- Job: lets an M10 bolt clamp a side plate to a thin square post without crushing the post, and holds the plate off it.
- Datum: the post's face toward the plate.
- Post: 20 mm square, wall 2. The near wall has a 14 mm hole, the far wall one of 10.5 for the bolt.
- Plate: its inner face stands 5 mm off the datum; the bolt's hole in it is 10.5.
- The nut is tightened to 15 N m on the far wall.
- Load: up to 1.2 kN across the bolt, from the pull of a hose on the plate.
- Environment: sewage and spray.
- Quantity: 120 a year.

Fifteen N m on an M10 bolt clamps with about 15 / (0.2 × 0.010) = 7.5 kN, which could press the post's walls inward. The bush carries that force past them. Its spigot goes through the near wall and is 18 mm long, so its end bears on the inside of the far wall, straight over the nut.

Its chamfered end is 13.2 across and stands over the far wall's 10.5 hole, so it bears on 50 mm² with 150 MPa; 304 yields at about 205. The spigot is 13.8 across, which leaves 0.2 mm in the post's hole.

The flange, 20 mm across and 5 thick, fills the gap between post and plate. Spigot and shoulder are turned in one chucking, so they are square to each other, and the flange is then faced to thickness. A 0.3 chamfer leads the spigot in.

CAD program (build123d, mm):

```python
"""Plate bush. The flange stands between post and side plate."""

from build123d import *

INNER = 20
BAR_T = 5
POST_WALL = 2
BUSH_D = 13.8
BUSH_BORE = 10.2
BUSH_L = INNER - POST_WALL
SPACER_WASHER_D = 20
SWIVEL_D = 80


def contour(*corners, bore=False):
    """A turned contour as (diameter, z) from rear to front; a third number chamfers that corner."""
    face = 1000 if bore else -1000
    path = [(corners[0][0] + face, corners[0][1]), *corners, (corners[-1][0] + face, corners[-1][1])]
    points = []
    for before, (d, z, *size), after in zip(path, path[1:], path[2:]):
        for other in (before, after) if size else ():
            way = Vector((other[0] - d) / 2, other[1] - z).normalized() * size[0]
            points.append((d + 2 * way.X, z + way.Y))
        if not size:
            points.append((d, z))
    return points


def half_section(outside, bore=None, grooves=()):
    """The sketch of a turned piece, to revolve about Z. Grooves are (root diameter, from, to)."""
    bore = bore or [(0, outside[0][1]), (0, outside[-1][1])]
    with BuildSketch(Plane.XZ) as section:
        Polygon(*[(d / 2, z) for d, z in outside + bore[::-1]], align=None)
        for root, start, end in grooves:
            with Locations((root / 2, start)):
                Rectangle(SWIVEL_D, end - start, align=Align.MIN, mode=Mode.SUBTRACT)
    return section.sketch


BUSH_OUTSIDE = contour((BUSH_D, -BUSH_L, 0.3), (BUSH_D, 0), (SPACER_WASHER_D, 0), (SPACER_WASHER_D, BAR_T))

with BuildPart() as bush:
    revolve(half_section(BUSH_OUTSIDE), Axis.Z)
    Hole(BUSH_BORE / 2)

result = bush.part
```
